A slide plate is bolted to a carriage, both of aluminium, and this part fixes where it sits, so that it returns to the same place after service. From the joint between the two as zero, the carriage has a round recess 30 mm across and 1.4 mm deep. The plate is 7.5 mm thick, with a 14 mm reamed bore on the same axis. Its joint side is opened to 30.5 mm for 1.8 mm of depth. The plate has M3 threads round the bore at (±6, ±7.5) mm. Nothing may stand out of the plate's front. If the bolts slip, the part must carry 1,000 N across the joint. Quantity is 150 a year.

Two bores on one axis call for a stepped round piece. The flange is 29.97 mm across and the stem 13.97, so each has 0.03 mm of play in its bore. The flange is 3 mm thick: 1.8 mm lies in the plate and 1.2 mm stands out into the carriage's recess, short of its floor. The stem ends flush with the plate's front.

A round spigot fixes the plate's place but not its turn. The bolts are M5 in 5.5 mm holes, the farthest 86 mm from the spigot, so with the spigot alone the plate can come back 0.25 / 86 rad, or 0.17°, askew either way, and that misses the brief. I therefore ask the carriage's designer for a 4 × 16 mm dowel, pressed in 10 mm deep, 28 mm to the left of the spigot's axis and 67 mm below it, seen from the front. It reaches 6 mm into the plate and ends 1.5 mm short of the plate's front. I ask the plate's designer for a slot through the plate at the same place, 4.03 mm wide and 6 mm long, that points at the spigot. The dowel is 73 mm from the spigot, and each has 0.015 mm of play to either side, so the plate comes back within 0.03 / 73 rad, or 0.024°, either way. The joint meets the brief only with both dowel and slot; the spigot itself stays round.

The thin edge in the recess is the critical place. Less its 0.3 mm chamfer it bears on 0.9 × 30 mm, so 1,000 N makes 37 MPa, which the aluminium carriage stands.

Four countersunk M3 screws hold the flange to the plate from behind, with their heads below its face. An M3 thread in the stem's front lets a screw pull plate and spigot out of the recess together. I turn it from stainless 303 bar and drill the flange in a jig.

The model, in FreeCAD:

```python
"""Spigot. z = 0 is the flange's rear face, in the carriage's recess; z runs toward the plate's front, and the joint lies at z = 1.2."""

import FreeCAD as App
import Part
from FreeCAD import Vector

UP = Vector(0, 0, 1)
DOWN = Vector(0, 0, -1)
PITCH = {2.5: 0.45, 3: 0.5, 4: 0.7, 5: 0.8, 6: 1.0}
CLEAR = {3: 3.4, 4: 4.5, 5: 5.5, 6: 6.6}
SINK_M3 = 6.8  # countersink for ISO 10642
SLIDE_T = 7.5
SPIGOT_D = 14
SPIGOT_FLANGE_D, SPIGOT_FLANGE_T, SPIGOT_OUT = 30, 3, 1.2  # the flange stands out behind the plate, into the carriage
PAIR = 15
SPIGOT_SCREWS = [(x, z) for x in (-6, 6) for z in (-PAIR / 2, PAIR / 2)]

SPIGOT_L = SPIGOT_OUT + SLIDE_T

# Half section of the turned piece, from the lower end up
flange_r = (SPIGOT_FLANGE_D - 0.03) / 2
spigot_r = (SPIGOT_D - 0.03) / 2
half = [
    (0, 0),
    (flange_r - 0.3, 0),
    (flange_r, 0.3),
    (flange_r, SPIGOT_FLANGE_T - 0.3),
    (flange_r - 0.3, SPIGOT_FLANGE_T),
    (spigot_r, SPIGOT_FLANGE_T),
    (spigot_r, SPIGOT_L - 0.6),
    (spigot_r - 0.6, SPIGOT_L),
    (0, SPIGOT_L),
    (0, 0),
]
profile = Part.Face(Part.makePolygon([Vector(r, 0, z) for r, z in half]))
spigot = profile.revolve(Vector(0, 0, 0), UP, 360)

# screws
d = CLEAR[3]
for x, y in SPIGOT_SCREWS:
    at = Vector(x, y, 0)
    spigot = spigot.cut(Part.makeCylinder(d / 2, SPIGOT_FLANGE_T, at, UP))
    spigot = spigot.cut(Part.makeCone(SINK_M3 / 2, d / 2, (SINK_M3 - d) / 2, at, UP))

# puller: the thread, then the drill that opens the hole
d, depth = 3, 5
at = Vector(0, 0, SPIGOT_L)
spigot = spigot.cut(Part.makeCylinder(d / 2, depth, at, DOWN))
spigot = spigot.cut(Part.makeCylinder((d - PITCH[d]) / 2, depth + 2 * PITCH[d], at, DOWN))

result = spigot
Part.show(result)
```
